Design the steering surface for a small bait boat. It fixes to an upright 4 mm stainless stock whose lower end is 20 mm above the keels; a collar on the stock begins 48 mm above them. The boat stands on its keels on shingle, so nothing may reach that low.

From the stock's axis there are 34 mm aft to the stern's edge and 27 mm forward to a door that hangs open at times. It turns 35 degrees each way in the wash of a 45 mm screw, at up to 4.7 m/s. The servo can hold 0.33 N m at the stock. Fresh water, weed and knocks are normal; 300 a year.

The servo's torque limits how far the blade may trail behind the stock. I make it 47 mm long and 41 mm high, with 14 mm, or 30 %, ahead of the axis. If the full wash struck all of it, the force would be ½ × 1000 × 4.7² × 0.00193 = 21 N. Taken at mid-chord, 9.5 mm behind the axis, that is 0.20 N m against 0.33.

It is laser-cut from 1.5 mm 304 sheet, which can be welded to the stainless stock. A notch 4.1 mm wide runs from 20 mm above the keels to the top edge, so the stock sits in the blade's plane with 27 mm of weld on each side. Bending of the tail at the weld is about 217 N mm on 10 mm³, or 21 MPa.

The lower edge stays 6 mm above the keels and the upper one 1 mm under the collar. Corners are rounded to 6 mm.

The part in CadQuery (millimetres):

```python
"""Rudder blade. Its origin lies on the stock's axis; the stock is welded into the notch."""

import cadquery as cq

BLADE_T, BLADE_FORE, BLADE_AFT, BLADE_Z, BLADE_R, STOCK_FOOT = 1.5, 14, 33, (6, 47), 6, 20
STOCK_D = 4

notch = cq.Workplane("XY", origin=(0, 0, STOCK_FOOT)).box(
    STOCK_D + 0.1, 2 * BLADE_T, BLADE_Z[1], centered=(True, True, False)
)

blade = (
    cq.Workplane("XY", origin=(-BLADE_AFT, 0, BLADE_Z[0]))
    .box(BLADE_AFT + BLADE_FORE, BLADE_T, BLADE_Z[1] - BLADE_Z[0], centered=(False, True, False))
    .edges("|Y")
    .fillet(BLADE_R)
    .cut(notch)
)

result = blade
```
